An instrument's steel hood has a viewing window that must not leak radio energy at 13.56 MHz. This part presses the pane against the inside of the hood.

- The hood's opening is 127 × 25 mm; its middle is the datum.
- The pane is 150 × 62 mm, 2 thick, with corners of 3. Its wire mesh ends in a contact rim, which must be pressed on to bare steel all round.
- Six M3 studs stand 8 mm out of the hood at x −60/0/60, y −23/23.
- Nuts are 2.4 high.
- The next part is 21 mm from the hood's inner face.
- The view must stay clear, also at a slant.
- Indoor air; 80 a year.

The pane needs even pressure along its whole rim, so the frame is a closed ring with the pane's own outline, 150 × 62. Six nuts press it, no more than 60 apart.

It is laser-cut from 1.5 mm aluminium sheet and tumbled to take off the burr. Aluminium needs no paint indoors, and a flat blank needs no tool.

The opening is 131 × 29, which is 2 mm larger than the hood's on every side, so the frame's edge stays back from the view up to a slant of about 30 degrees. That leaves a band 16.5 wide above and below. The 3.4 holes keep over 6 mm of metal on either side.

With the pane, the stack is 3.5 high. The nut brings it to 5.9, and 2.1 of the stud still shows.

The part in OpenSCAD (millimetres):

```openscad
// Window frame.

$fn = 96;

CLEAR = 3.4;  // M3 clearance holes
SKIN = 1.5;
WINDOW_W = 127;
WINDOW_H = 25;
PANE_W = 150;
PANE_H = 62;
PANE_R = 3;
PANE_LAP = 2;
PANE_STUDS = [for (i = [-1, 0, 1], j = [-1, 1]) [60 * i, 23 * j]];

module rounded_rectangle(width, height, radius) {
    offset(r = radius)
        square([width - 2 * radius, height - 2 * radius], center = true);
}

module opening(width, height, radius) {
    rounded_rectangle(width, height, radius);
}

module window_plate(hole) {
    difference() {
        rounded_rectangle(PANE_W, PANE_H, PANE_R);
        for (p = PANE_STUDS)
            translate(p) circle(d = hole);
    }
}

module frame() {
    linear_extrude(height = SKIN)
        difference() {
            window_plate(CLEAR);
            opening(WINDOW_W + 2 * PANE_LAP, WINDOW_H + 2 * PANE_LAP, PANE_R);
        }
}

frame();
```
